Where a fan shaft leaves its casing, oily air must be kept from blowing up toward the motor. The shaft is 40 mm across, turns at 3,450 rpm and passes a 50 mm hole in a steel plate; a flat ring, 170 mm outside and 50 mm inside, presses the seal onto that plate and rests on four spacers, 10 mm across and 2.5 mm high, on a 150 mm circle about the shaft. The motor's end face is only 6.5 mm above the plate, the shaft is lowered through the seal at assembly, no one will lubricate it, and 120 are needed a year.

At 40 mm and 3,450 rpm the shaft's surface runs at π x 0.04 x 57.5 = 7.2 m/s, with no lubrication. A tight lip would heat up and wear, and the job is only to hold back air, so I use a soft felt disc that barely clears the shaft.

Its bore is 40.2 mm. The open area falls from 707 mm² for the bare hole to 13 mm², and if the shaft stands slightly off centre it brushes the felt without harm. There is also no lip to turn over as the shaft comes down.

The felt is 3 mm thick and is squeezed to the 2.5 mm of the spacers, which keeps it flat and closes the path beneath it. Four 10.2 mm holes let the spacers through, so the bolts clamp steel and cannot crush the felt. The outside matches the ring at 170 mm.

The disc is cut flat from sheet, which needs no mould.

The part in build123d (millimetres):

```python
"""Shaft seal."""

from math import cos, radians, sin
from build123d import *

SLIP = 0.2
JOURNAL_D = 40
SEAL_D = 170
SEAL_T = 3
SEAL_SPACER_D = 10
SEAL_BOLTS = (4, 150, 45)
UP = (Align.CENTER, Align.CENTER, Align.MIN)
CUT = Mode.SUBTRACT


def polar(radius, angle):
    return radius * cos(radians(angle)), radius * sin(radians(angle))


def ring_of(count, circle, start=0):
    return [polar(circle / 2, start + k * 360 / count) for k in range(count)]


def circles(plane, places, d):
    with BuildSketch(plane) as sketch:
        with Locations(*places):
            Circle(d / 2)
    return sketch.sketch


def drill(plane, places, d, reach=10):
    """Round holes through all that lies within reach of the plane."""
    extrude(circles(plane, places, d), reach, both=True, mode=CUT)


bore = JOURNAL_D + SLIP
hole = SEAL_SPACER_D + SLIP
t = SEAL_T

with BuildPart() as piece:
    Cylinder(SEAL_D / 2, t, align=UP)
    drill(Plane.XY, [(0, 0)], bore)
    drill(Plane.XY, ring_of(*SEAL_BOLTS), hole)

result = piece.part
```
